We need a flat connecting block for a construction toy, 120,000 a year. It has two jobs in a helicopter, and one piece must do both.

Datum is the block's centre. The broad faces are at z = ±3.75 and the side faces at y = ±7.5; everything slides along x, over 15 mm. As a foot, it hangs from a stud in the middle of its upper face and carries a skid's pin at a side face, z = 0. At the mast it has a stud in one broad face and a pin in the other, both at y = 0. Studs are 4.08 wide and 2.3 high; the pins' feet are as high, 14 long and 4 wide, and grip by a land in their middle, 4.08 wide and 6.5 long with its lead-ins. The side faces should also take a 4 mm axle, centred 2.2 under the face. Mouths are 3 wide throughout.

A foot may carry 40 N.

Every joint slides the same way, so all four grooves run along x. Each half of the injection mould can carry cores for all four to the middle, and no side slide is needed. At 120,000 a year that keeps the tool simple.

The side grooves are the full round ones, because an axle has to lie in them. The broad faces can't have those: two grooves 4.2 deep need 8.4 mm and the block is 7.5 thick. They only take studs and feet 2.3 high, so they are cut off flat at 2.4. That leaves a web of 2.7 mm between them, and about 1.6 mm between them and the round grooves.

With so much cut away the block needs no coring. It is PA6, for tough lips. Each groove has a 0.6 mm lead-in at both ends, and the gate sits in a dimple on one end face, where nothing slides.

The model, in CadQuery:

```python
"""Groove block. Half a cube, with flat grooves in its faces and round ones in its sides, all along x."""

import math
import cadquery as cq

GRID = 15
HALF = GRID / 2
EDGE = 0.25  # radius on a block's edges
AXLE = 4  # the system's axle: grooves and holes have this size
GROOVE_SINK = 2.2  # middle of a round groove under the face
GROOVE_MOUTH = 3
FLAT_DEPTH = 2.4  # a flat groove is a round one, cut off at this depth
ENTRY = 0.6  # length of the lead-in at each open end of a groove
LEAD = 0.3  # lead-in chamfers
DIMPLE_D, DIMPLE_H = 1.8, 0.4  # sinks the gate's stub under a block's face
SIDES = (-1, 1)


def groove_section(x, flat, lead=0):
    """A groove's section at x, sunk under z = 0."""
    r = AXLE / 2 + lead
    w = GROOVE_MOUTH / 2 + lead
    angle = math.acos(w / r)
    shoulder = r * math.sin(angle) - GROOVE_SINK
    section = (
        cq.Workplane("YZ", origin=(x, 0, 0))
        .moveTo(-w, shoulder)
        .lineTo(-w, 0)
        .lineTo(w, 0)
        .lineTo(w, shoulder)
    )
    if flat:
        mid_y = r * math.cos(angle / 2)
        mid_z = r * math.sin(angle / 2) - GROOVE_SINK
        section = (
            section.threePointArc((mid_y, mid_z), (r, -GROOVE_SINK))
            .lineTo(r, -FLAT_DEPTH)
            .lineTo(-r, -FLAT_DEPTH)
            .lineTo(-r, -GROOVE_SINK)
            .threePointArc((-mid_y, mid_z), (-w, shoulder))
        )
    else:
        section = section.threePointArc((0, -GROOVE_SINK - r), (-w, shoulder))
    return section.close()


def groove(length, flat=False):
    """The room of a whole groove along x, centred, under z = 0."""
    parallel = length / 2 - ENTRY
    entry = cq.Workplane(
        obj=cq.Solid.makeLoft(
            [
                groove_section(parallel, flat).val(),
                groove_section(length / 2, flat, LEAD).val(),
            ],
            True,
        )
    )
    return (
        groove_section(-parallel, flat)
        .extrude(2 * parallel)
        .union(entry)
        .union(entry.mirror("YZ"))
    )


def blank(length, width, height):
    """A block with its edges eased."""
    return cq.Workplane("XY").box(length, width, height).edges().fillet(EDGE)


def dimple(x):
    """The dimple in a face at x, which looks along x."""
    return cq.Workplane(
        obj=cq.Solid.makeCone(
            DIMPLE_D / 2 - DIMPLE_H / 2,
            DIMPLE_D / 2,
            DIMPLE_H,
            pnt=cq.Vector(x - DIMPLE_H, 0, 0),
            dir=cq.Vector(1, 0, 0),
        )
    )


flat_groove = groove(GRID, True).translate((0, 0, HALF / 2))
round_groove = groove(GRID).translate((0, 0, HALF))

block = blank(GRID, GRID, HALF)
for side in SIDES:
    block = block.cut(flat_groove.rotate((0, 0, 0), (1, 0, 0), 90 - side * 90))
    block = block.cut(round_groove.rotate((0, 0, 0), (1, 0, 0), -side * 90))

result = block.cut(dimple(HALF))
```
